- Core of a steering servo, 20,000 a year; splashes, 45 °C, needs flake-proof blue.
- Datum: middle of base; x toward lead, z up; mm.
- Covers: 40.8×20.2, R1.8, meeting it at z 3.6 and 16.7; recesses 39.2×18.6, 1 deep. M2 screws at (±18,±7.7).
- Motor: Ø17×17, shaft up at (-10.8,0), face z 21.5, Ø6 boss, M1.6 screw at y 5.2.
- Gear pins, with foot z and gear seat z: Ø1.5 (-6.29,-4.13) 21.9, 23.4; Ø1.2 (-4.48,3.15) 21.9, 23.4; Ø1.5 (1.59,2.63) 17.9, 20.65; Ø2 (2.85,-3.94) 13.5, 16.7, wheel Ø10.3.
- Output (11.7,0): bearing Ø10×2.5, top z 16.7, 205 N; gear Ø15.5 above.
- Sensor below: face z 13, Ø8 pilot; M1.6 screw (6.61,5.09), Ø1.5 peg (6.61,-5.09).
- Board: 17.4×16.6, centre x 6.9, top z 4.2.
- Lead seal, +x end: rubber neck 6.0×3.2, squeezed into a notch 5.8 wide, z 3.6–6.6, 1.4 long.

Everything that must line up hangs on this piece, so it is milled from 6061-T6, with all four pin holes and the bearing seat cut in one set-up. The alloy carries motor heat outward and takes a dyed anodised blue.

The motor enters a 17.1 bore from below and stops under a bridge 1.9 thick, which also holds the first two pins. A step to z = 20.65 grips the third pin over 2.75. The deck is 3.7 thick: 2.5 for the bearing seat and a 1.2 ledge beneath it. The bearing's 205 N presses on 10 × 2.5, about 8 MPa.

Lips of 39.1 × 18.5 enter the covers with 0.05 of play a side. They stop short at the ends, where the motor, output gear and lead seal need the room. The sensor's bay, 15.6 wide with a ledge for the board, leaves only about 0.4 beside the two screw holes at the lead end.

CAD program (CadQuery, mm):

```python
"""Middle case."""

import math
import cadquery as cq

CASE_L, CASE_W, CASE_R = 40.8, 20.2, 1.8
SEAM_Z = 3.6  # bottom cover to middle case
DECK_Z = 16.7  # middle case to top cover
LEAD_IN, SMALL_CHAMFER = 0.3, 0.15  # the small one, where a wall is too thin for the other
OUTPUT = (11.7, 0)
MOTOR = (-10.8, 0)
WALL = 0.8
LIP_PLAY, LIP_R = 0.05, 1.2
LIP_L, LIP_W = CASE_L - 2 * (WALL + LIP_PLAY), CASE_W - 2 * (WALL + LIP_PLAY)
LIP_TOP_Z = DECK_Z + 1.0
LIP_BOTTOM_Z = SEAM_Z - 1.0
LIP_GAP_W, LIP_GAP_L = 8.6, 3.0  # the lip stops where motor and output gear come to the end walls
SCREW_PITCH = (36, 15.4)
SCREW_HOLE_D = 2.2
BRIDGE_X, BRIDGE_W, BRIDGE_R, BRIDGE_Z, BRIDGE_CORNER_R, BRIDGE_CHAMFER = -15.8, 16.5, 10, 23.4, 1.0, 0.2
BRIDGE_NOTCH_L, BRIDGE_NOTCH_R, BRIDGE_NOTCH_DEPTH = 8.2, 2.6, 0.9  # scallops over the two motor windows
STEP_X, STEP_Z = 3.0, 20.65  # carries pin 3
OUTPUT_ROOM_D = 16.4
GEAR_ROOM = 0.2  # round the tips of the wheels
BAY_W, BAY_END_X, BAY_Z, BAY_CORNER, BAY_R = 15.6, 19.0, 13.0, 3.2, 2.6  # room for potentiometer and board
MOTOR_PLAY = 0.1
MOTOR_D, MOTOR_Z = 17, 21.5
MOTOR_BOSS_D = 6
PILOT_PLAY = 0.04  # added to the hole for the potentiometer's peg; the motor's boss and the potentiometer's pilot are themselves this much under size
MOTOR_SCREW_Y, MOTOR_SCREW_SEAT_D, MOTOR_SCREW_SINK = 5.2, 3.4, 0.4
SMALL_SCREW_D = 1.6
SMALL_SCREW_HOLE_D = 1.8
STAGES = (
    (0.3, 20, (9, 0.4), (31, 0)),
    (0.3, 20, (18, 0), (32, 0)),
    (0.3, 25, (10, 0.2), (30, 0.1)),  # the steep flank and the shift give the two bronze wheels thick roots
    (0.3, 25, (12, 0.1), (32, 0.2)),
    (0.5, 20, (9, 0.4), (29, 0)),
)
GEAR_BEARINGS = {1: -42.5, 2: 76, 4: 204}  # degrees: gear 1 from the motor, gear 2 from gear 1, gear 4 from the output
PRESS = 0.01  # interference of pins and the motor pinion
GEAR_SEAT_Z = {1: BRIDGE_Z, 2: BRIDGE_Z, 3: STEP_Z, 4: DECK_Z}
PIN_D = {1: 1.5, 2: 1.2, 3: 1.5, 4: 2.0}
PIN_L = {1: 6, 2: 6, 3: 10, 4: 14}
PIN_TOP_Z = {1: 27.9, 2: 27.9, 3: 27.9, 4: 27.5}
BEARING_D = 10
BEARING_W = 2.5
SEAT_D = BEARING_D - 0.01
POT_PILOT_D = 8
POT_EAR_REACH = 7.2
POT_EAR_ANGLE = 135
POT_PEG_D = 1.5
BOARD_L = 17.4
BOARD_W = 16.6
BOARD_R = 1.2
BOARD_X, BOARD_Z, BOARD_PLAY = 6.9, 4.2, 0.1  # its middle, and the ledge that it lies on
NECK_W = 5.8
NECK_H = 3.0


def toward(point, distance, angle):
    return point[0] + distance * math.cos(math.radians(angle)), point[1] + distance * math.sin(math.radians(angle))


def heading(a, b):
    return math.degrees(math.atan2(b[1] - a[1], b[0] - a[0]))


def involute(angle):
    return math.tan(angle) - angle


def wheel_teeth(n):
    module, angle, _, wheel = STAGES[n - 1]
    return module, angle, *wheel


def tip_d(module, angle, teeth, shift):
    return module * (teeth + 2 + 2 * shift)


def wheel_d(n):
    return tip_d(*wheel_teeth(n))


def centre_distance(module, angle, pinion, wheel):
    """Of a shifted pair, by its working pressure angle."""
    teeth, shift, alpha = pinion[0] + wheel[0], pinion[1] + wheel[1], math.radians(angle)
    wanted, working = involute(alpha) + 2 * shift * math.tan(alpha) / teeth, alpha
    for _ in range(5):
        working -= (involute(working) - wanted) / math.tan(working) ** 2
    return module * teeth / 2 * math.cos(alpha) / math.cos(working)


def gear_axes():
    """The six shafts, from the motor to the output. Gear 3 closes the chain between gears 2 and 4."""
    centres = [centre_distance(*stage) for stage in STAGES]
    first = toward(MOTOR, centres[0], GEAR_BEARINGS[1])
    second = toward(first, centres[1], GEAR_BEARINGS[2])
    fourth = toward(OUTPUT, centres[4], GEAR_BEARINGS[4])
    span = math.dist(second, fourth)
    opening = math.degrees(math.acos((centres[2] ** 2 + span**2 - centres[3] ** 2) / (2 * centres[2] * span)))
    return [MOTOR, first, second, toward(second, centres[2], heading(second, fourth) + opening), fourth, OUTPUT]


AXES = gear_axes()
GEARS = (1, 2, 3, 4)
SCREWS = [(i * SCREW_PITCH[0] / 2, j * SCREW_PITCH[1] / 2) for i, j in ((1, 1), (-1, 1), (-1, -1), (1, -1))]
MOTOR_SCREW = (MOTOR[0], MOTOR_SCREW_Y)
POT_SCREW = toward(OUTPUT, POT_EAR_REACH, POT_EAR_ANGLE)
POT_PEG = toward(OUTPUT, POT_EAR_REACH, -POT_EAR_ANGLE)


def level(z):
    return cq.Workplane("XY", origin=(0, 0, z))


def rounded_block(length, width, radius, bottom, top):
    return level(bottom).rect(length, width).extrude(top - bottom).edges("|Z").fillet(radius)


def deck_room():
    """Room in the deck for gear 4 and the output gear, and the gaps in the lip at both ends."""
    height = BRIDGE_Z - DECK_Z
    gear = level(DECK_Z).moveTo(*AXES[4]).circle(wheel_d(4) / 2 + GEAR_ROOM).extrude(height)
    output = level(DECK_Z).moveTo(*OUTPUT).circle(OUTPUT_ROOM_D / 2).extrude(height)
    gaps = level(DECK_Z).rarray(CASE_L, 1, 2, 1).rect(2 * LIP_GAP_L, LIP_GAP_W).extrude(height)
    return gear.union(output).intersect(level(DECK_Z).rect(2 * CASE_L, BRIDGE_W).extrude(height)).union(gaps)


def bridge():
    height = BRIDGE_Z - DECK_Z
    arc_x = MOTOR[0] + math.sqrt(BRIDGE_R**2 - (BRIDGE_W / 2) ** 2)
    notches = (
        level(DECK_Z)
        .center(*MOTOR)
        .rarray(1, BRIDGE_W + 2 * (BRIDGE_NOTCH_R - BRIDGE_NOTCH_DEPTH), 1, 2)
        .slot2D(BRIDGE_NOTCH_L, 2 * BRIDGE_NOTCH_R)
        .extrude(height)
    )
    return (
        level(DECK_Z)
        .moveTo(BRIDGE_X, -BRIDGE_W / 2)
        .lineTo(arc_x, -BRIDGE_W / 2)
        .threePointArc((MOTOR[0] + BRIDGE_R, 0), (arc_x, BRIDGE_W / 2))
        .lineTo(BRIDGE_X, BRIDGE_W / 2)
        .close()
        .extrude(height)
        .edges("|Z and <X")
        .fillet(BRIDGE_CORNER_R)
        .cut(notches)
        .faces(">Z")
        .edges()
        .chamfer(BRIDGE_CHAMFER)
    )


def step():
    left = MOTOR[0] + BRIDGE_NOTCH_L / 2
    return (
        level(DECK_Z)
        .moveTo(left, AXES[4][1])
        .rect(STEP_X - left, BRIDGE_W / 2 - AXES[4][1], centered=False)
        .extrude(STEP_Z - DECK_Z)
    )


def bay():
    return (
        level(0)
        .moveTo(MOTOR[0], -BAY_W / 2)
        .rect(BAY_END_X - MOTOR[0], BAY_W, centered=False)
        .extrude(BAY_Z)
        .edges("|Z and >X")
        .chamfer(BAY_CORNER)
        .edges("|Z and (not <X)")
        .fillet(BAY_R)
    )


def lead_in(d, size=LEAD_IN, upward=False):
    """The cone that chamfers a hole's mouth at z = 0. The hole runs down from there, or else upward."""
    direction = cq.Vector(0, 0, 1 if upward else -1)
    return cq.Workplane(obj=cq.Solid.makeCone(d / 2 + size, d / 2, size, cq.Vector(0, 0, 0), direction))


case = (
    rounded_block(LIP_L, LIP_W, LIP_R, LIP_BOTTOM_Z, LIP_TOP_Z)
    .faces("|Z")
    .edges()
    .chamfer(LEAD_IN)
    .union(rounded_block(CASE_L, CASE_W, CASE_R, SEAM_Z, DECK_Z))
    .union(step())
    .union(bridge())
    .cut(deck_room())
)

# from below: the motor bore, which opens the bridge's sides, the bay, the board's ledge and the grommet's notch
board = rounded_block(BOARD_L + 2 * BOARD_PLAY, BOARD_W + 2 * BOARD_PLAY, BOARD_R + BOARD_PLAY, 0, BOARD_Z)
case = (
    case.cut(level(0).moveTo(*MOTOR).circle((MOTOR_D + MOTOR_PLAY) / 2).extrude(MOTOR_Z))
    .cut(bay())
    .cut(board.translate((BOARD_X, 0, 0)))
    .cut(level(0).moveTo(-CASE_L / 2, 0).rect(2 * LIP_GAP_L, LIP_GAP_W).extrude(SEAM_Z))
    .cut(level(0).moveTo(CASE_L / 2, 0).rect(2 * LIP_GAP_L, NECK_W).extrude(SEAM_Z + NECK_H))
)

# from above: motor pilot and screw, bearing seat, potentiometer pilot, screw and peg, pin holes, case screws
case = (
    case.copyWorkplane(level(BRIDGE_Z))
    .moveTo(*MOTOR)
    .hole(MOTOR_BOSS_D, BRIDGE_Z - MOTOR_Z)
    .moveTo(*MOTOR_SCREW)
    .cboreHole(SMALL_SCREW_HOLE_D, MOTOR_SCREW_SEAT_D, MOTOR_SCREW_SINK, BRIDGE_Z - MOTOR_Z)
    .copyWorkplane(level(DECK_Z))
    .moveTo(*OUTPUT)
    .cboreHole(POT_PILOT_D, SEAT_D, BEARING_W, DECK_Z - BAY_Z)
    .moveTo(*POT_SCREW)
    .hole(SMALL_SCREW_D, DECK_Z - BAY_Z)
    .moveTo(*POT_PEG)
    .hole(POT_PEG_D + PILOT_PLAY, DECK_Z - BAY_Z)
    .cut(lead_in(SEAT_D).translate((*OUTPUT, DECK_Z)))
)
for n in GEARS:
    case = (
        case.copyWorkplane(level(PIN_TOP_Z[n]))
        .moveTo(*AXES[n])
        .hole(PIN_D[n] - PRESS, PIN_L[n])
        .cut(lead_in(PIN_D[n] - PRESS).translate((*AXES[n], GEAR_SEAT_Z[n])))
    )
case = case.cut(level(0).pushPoints(SCREWS).circle(SCREW_HOLE_D / 2).extrude(LIP_TOP_Z))

# lead-ins for what comes from below
for centre, mouth, d, size in (
    (MOTOR, LIP_BOTTOM_Z, MOTOR_D + MOTOR_PLAY, SMALL_CHAMFER),
    (MOTOR, MOTOR_Z, MOTOR_BOSS_D, LEAD_IN),
    (OUTPUT, BAY_Z, POT_PILOT_D, LEAD_IN),
):
    case = case.cut(lead_in(d, size, upward=True).translate((*centre, mouth)))

result = case
```
